Between a servo's splined shaft and the leg of a moving bracket goes one part that passes on all the torque.

- Shaft: 25-tooth spline, 5.9 mm across and 3.5 long, end bevelled 0.5, tapped M3 for 6 mm.
- The case boss is 13 across. Its face lies 3.8 mm below the shaft's end and must not be touched.
- Bracket leg: 2 mm sheet, 20 wide with a rounded end, 8 mm centre hole, six 3.2 holes on a 14 mm circle. Its screws are M3 × 5, driven from outside through the four holes that are 90° apart.
- The M3 × 6 centre screw has a 5.6 head and is driven through the leg's centre hole.
- Torque up to 1.67 N m, reversing, with at most 0.5° of slack at the shaft; pushed on by hand.
- 60,000 a year.

At stall the spline carries 1.67 / 0.00275 = 607 N. On about 2.2 mm of full engagement and 25 teeth 0.35 high, that is 32 MPa if all share it. 6061-T6 bears this even when only a third of the teeth touch, and it is light. The round shape is turned from bar, then broached, drilled, tapped and anodised.

The disc is 20 across, like the leg's end, and 2.2 thick, which gives four turns of M3 thread. A 9 mm hub holds the rest of the spline. The whole is 4.5 deep and stops 0.3 above the boss.

A 1 mm floor with a 3.2 hole lies on the shaft's end, and the centre screw clamps it there with 5 mm of thread. The floor makes the socket blind, so a 6.4 × 0.8 groove lets the broach run out. Each tooth keeps 0.02 of play, or 0.4°, so that the horn pushes on by hand.

CAD program (build123d, mm):

```python
"""Drive horn."""

from math import acos, cos, pi, radians, sin, tan
from typing import NamedTuple
from build123d import *

HOLE_CIRCLE = 14
MOUTH_BEVEL = 0.2  # at tapped holes


class Gear(NamedTuple):
    module: float
    teeth: int
    shift: float = 0
    pressure: float = 25
    backlash: float = 0.03

    @property
    def pitch_d(self):
        return self.module * self.teeth

    @property
    def tip_d(self):
        return self.pitch_d + 2 * self.module * (self.shift + 1)

    @property
    def root_d(self):
        return self.pitch_d + 2 * self.module * (self.shift - 1.25)


SPLINE = Gear(0.22, 25, -0.1, 30, 0.02)
SPLINE_L = 3.5
HORN_D, HORN_T, HUB_D, HORN_BEVEL = 20, 2.2, 9, 0.2
HORN_THREAD_D, HORN_FLOOR, HORN_CLEAR_D = 3, 1, 3.2
HORN_PILOT_D, SPLINE_PLAY, HORN_MOUTH = 5.2, 0.02, 0.5
CHIP_GROOVE_D, CHIP_GROOVE_W = 6.4, 0.8  # the spline's broach runs out into it
HANG = (Align.CENTER, Align.CENTER, Align.MAX)


def level(z, down=False):
    """The plane at height z; what is drawn on it is extruded up, or down."""
    return Plane((0, 0, z), x_dir=(1, 0, 0), z_dir=(0, 0, -1 if down else 1))


def discs(d, z, places=((0, 0),), down=False):
    with BuildSketch(level(z, down)) as sketch:
        with Locations(*places):
            Circle(d / 2)
    return sketch.sketch


def mouth(d, bevel=MOUTH_BEVEL):
    """The countersink of a hole, at the current locations."""
    Cone(d / 2 - bevel, d / 2 + bevel, 2 * bevel, align=HANG, mode=Mode.SUBTRACT)


def edges_at(part, z):
    return part.edges().filter_by(lambda edge: all(abs((edge @ t).Z - z) < 0.01 for t in (0, 0.5)))


def flank_angle(gear, r, thicker=0.0):
    """Half the angle, in radians, that an involute tooth spans at radius r."""
    pressure = radians(gear.pressure)
    thickness = gear.module * (pi / 2 + 2 * gear.shift * tan(pressure)) - gear.backlash + thicker
    there = acos(min(gear.pitch_d / 2 * cos(pressure) / r, 1))
    return thickness / gear.pitch_d + (tan(pressure) - pressure) - (tan(there) - there)


def toothed(gear, z=0.0, root_d=None, tip_d=None, thicker=0.0):
    """A gear's outline at height z, with a tooth on +X."""
    root, tip = (root_d or gear.root_d) / 2, (tip_d or gear.tip_d) / 2
    base = gear.pitch_d / 2 * cos(radians(gear.pressure))
    start = base if base > root + 0.01 else root
    radii = (start, (start + tip) / 2, tip)
    step = 2 * pi / gear.teeth

    def point(k, r, side):
        angle = k * step + side * flank_angle(gear, r, thicker)
        return r * cos(angle), r * sin(angle)

    edges = []
    for k in range(gear.teeth):
        for side in (-1, 1):
            edges.append(Edge.make_three_point_arc(*[point(k, r, side) for r in radii]))
            if start > root:
                edges.append(Edge.make_line(point(k, root, side), point(k, start, side)))
        edges.append(Edge.make_three_point_arc(point(k, tip, -1), point(k, tip, 0), point(k, tip, 1)))
        edges.append(Edge.make_three_point_arc(point(k, root, 1), point(k + 0.5, root, 0), point(k + 1, root, -1)))
    return level(z) * Face(Wire(edges))


SPLINE_HOLE = dict(gear=SPLINE, root_d=HORN_PILOT_D, tip_d=SPLINE.tip_d + 2 * SPLINE_PLAY, thicker=SPLINE_PLAY)


def horn(hub_l):
    """Disc, hub and four M3 holes on the 14 mm circle; the outer face is at z = 0."""
    with BuildPart() as part:
        extrude(discs(HORN_D, 0), HORN_T)
        chamfer(part.edges().filter_by(GeomType.CIRCLE), HORN_BEVEL)
        extrude(discs(HUB_D, HORN_T), hub_l)
        chamfer(edges_at(part, HORN_T + hub_l), HORN_BEVEL)
        with PolarLocations(HOLE_CIRCLE / 2, 4):
            Hole(HORN_THREAD_D / 2)
        with Locations(level(HORN_T)), PolarLocations(HOLE_CIRCLE / 2, 4):
            mouth(HORN_THREAD_D)
    return part.part


with BuildPart() as part:
    add(horn(HORN_FLOOR + SPLINE_L - HORN_T))
    Hole(HORN_CLEAR_D / 2)
    extrude(toothed(z=HORN_FLOOR, **SPLINE_HOLE), SPLINE_L, mode=Mode.SUBTRACT)
    extrude(discs(CHIP_GROOVE_D, HORN_FLOOR), CHIP_GROOVE_W, mode=Mode.SUBTRACT)
    with Locations(level(HORN_FLOOR + SPLINE_L)):
        mouth(HORN_PILOT_D, HORN_MOUTH)

result = part.part
```
